A red button fills the middle of each round ear on a toy robot's head. It is decoration only; no light passes it.

- Seat: a round recess in the ABS ear, 13.7 mm across and 2.9 mm deep from the ear's outer face. Its mouth opens to 14.2 mm over the last 0.3 mm.
- The recess floor is flat, with a 5.4 mm hole in its middle.
- It must look domed from the side, standing no more than 1.5 mm proud of the ear.
- A child's fingernail must find no edge to lift, and it must stay in for good.
- Indoor use, handling, parcel drops.
- 200,000 a year.

With no load but prying, this is a small cap moulded in red ABS and cemented into the ear, which is ABS too. The colour is in the plastic, so it can't scratch off.

The cap is 13.4 mm across, which leaves 0.15 mm all round for cement. It is 3.7 mm high at the crown, 0.8 mm above the ear's face. The dome runs down to an edge 0.2 mm below that face, so a nail slides over the joint.

A solid button would sink at the crown as it cooled. I hollow it from below and leave a 1.4 mm crown and a rim of about the same thickness. The rim stands on the recess floor, well outside the 5.4 mm hole. A 0.3 mm chamfer at its foot leads it in and leaves room for spare cement. The hollow opens downward, so the mould needs no slide.

The model, in CadQuery:

```python
"""Ear lens. A domed button, cemented in the ear.

z = 0 is the floor of the recess, 2.9 mm below the ear's outer face, and z points out of the ear."""

import cadquery as cq

EAR_SEAT = 31.9
EAR_FACE = 36.6
EAR_LENS = 13.4
EAR_FLOOR = 1.8

high, radius = EAR_FACE - EAR_SEAT - EAR_FLOOR, EAR_LENS / 2
lens = (
    cq.Workplane("XZ")
    .moveTo(radius, high - 0.2)
    .lineTo(radius, 0.3)
    .lineTo(radius - 0.3, 0)
    .lineTo(radius - 1.3, 0)
    .lineTo(radius - 1.4, high - 1.3)
    .lineTo(0, high - 0.6)
    .lineTo(0, high + 0.8)
    .lineTo(0.5, high + 0.8)
    .tangentArcPoint((radius, high - 0.2), relative=False)
    .close()
    .revolve(360, (0, 0, 0), (0, 1, 0))
)

result = lens
```
